In a serving robot, each upper tray lies on two arms that stick out rearwards from a column. This part joins the arms to the column's two uprights. 3,000 a year.

Datum: centreline, and the height of the arms' axes.
- Uprights: 25 mm square tubes at ±46 mm. The part lies on their rear faces. M6 screws come through them from the front, 11 mm above and below the datum.
- Arms: at ±95 mm. Each has a 20 mm shoulder and a 13.94 mm spigot, 7.5 mm long, with a 3 mm wide key at the top that stands 1.2 mm out of the spigot. An M8 screw pulls the arm in from the front; its 13 mm head bears on a washer 21 mm across and 4 mm thick, which spans the spigot's hole.
- Column cover: held by M4 screws from the rear at ±22 mm, height 0.

Room is 230 mm wide and 55 mm high. A tray with 10 kg has its middle 209 mm behind the part. If all dishes stand on one side, one arm takes the 98 N. The trays should not sag visibly.

The arms stand outside the uprights, so each one twists the plate between 58.5 mm, the tube's edge, and 95 mm. Stiffness against that twist sets the thickness.

With 98 N on one arm the torque is 98 × 209 = 20.5 N·m. An 8 mm plate, about 36 mm high there, turns by some 0.1 degree and sees about 30 MPa. A 4 mm plate would turn eight times as far, and that would show at the end of an arm.

The blank is laser-cut from S355, 220 × 40 mm, narrowed towards the ends and at the middle. It stays flat. Four M6 threads meet the uprights' screws and two M4 threads take the cover's; 8 mm gives both enough thread.

The 14 mm holes are reamed for the spigots, which end 0.5 mm short of the front face, so the M8 screw pulls the shoulder tight. Broached keyways at the top of the holes set the arms' angle. Zinc plating finishes it.

CAD program (CadQuery, mm):

```python
"""Carrier plate. Z = 0 is its front face, on the uprights, and -Y points up, so the keyways lie at the top."""

import cadquery as cq

ARM_X = 95
BACK_SCREW_X = 22
TUBE = 25
UPRIGHT_X = 46
CARRIER = (220, 40, 8)
CARRIER_PITCH = 22
SPIGOT_D = 14
ARM_KEY = (3, 6, 1.8)

KEYWAY_TO = SPIGOT_D / 2 + ARM_KEY[0] - ARM_KEY[2] + 0.2


def symmetric(*points):
    """An outline from its half on +X."""
    return cq.Workplane("XY").polyline([*points, *[(-x, y) for x, y in reversed(points)]]).close()


def carrier_blank():
    (length, height, t), outer = CARRIER, UPRIGHT_X + TUBE / 2
    half = [(BACK_SCREW_X + 4, -12), (UPRIGHT_X - 12, -height / 2), (outer, -height / 2), (length / 2, -14)]
    return (
        symmetric(*half, *[(x, -y) for x, y in reversed(half)])
        .extrude(t)
        .edges("|Z and (>X or <X)")
        .fillet(8)
        .rarray(2 * UPRIGHT_X, CARRIER_PITCH, 2, 2)
        .circle(6 / 2)
        .cutThruAll()
        .pushPoints([(BACK_SCREW_X, 0), (-BACK_SCREW_X, 0)])
        .circle(4 / 2)
        .cutThruAll()
        .pushPoints([(ARM_X, 0), (-ARM_X, 0)])
        .circle(SPIGOT_D / 2)
        .cutThruAll()
    )


plate = (
    carrier_blank()
    .pushPoints([(ARM_X, -KEYWAY_TO / 2), (-ARM_X, -KEYWAY_TO / 2)])
    .rect(ARM_KEY[0], KEYWAY_TO)
    .cutThruAll()
)

result = plate
```
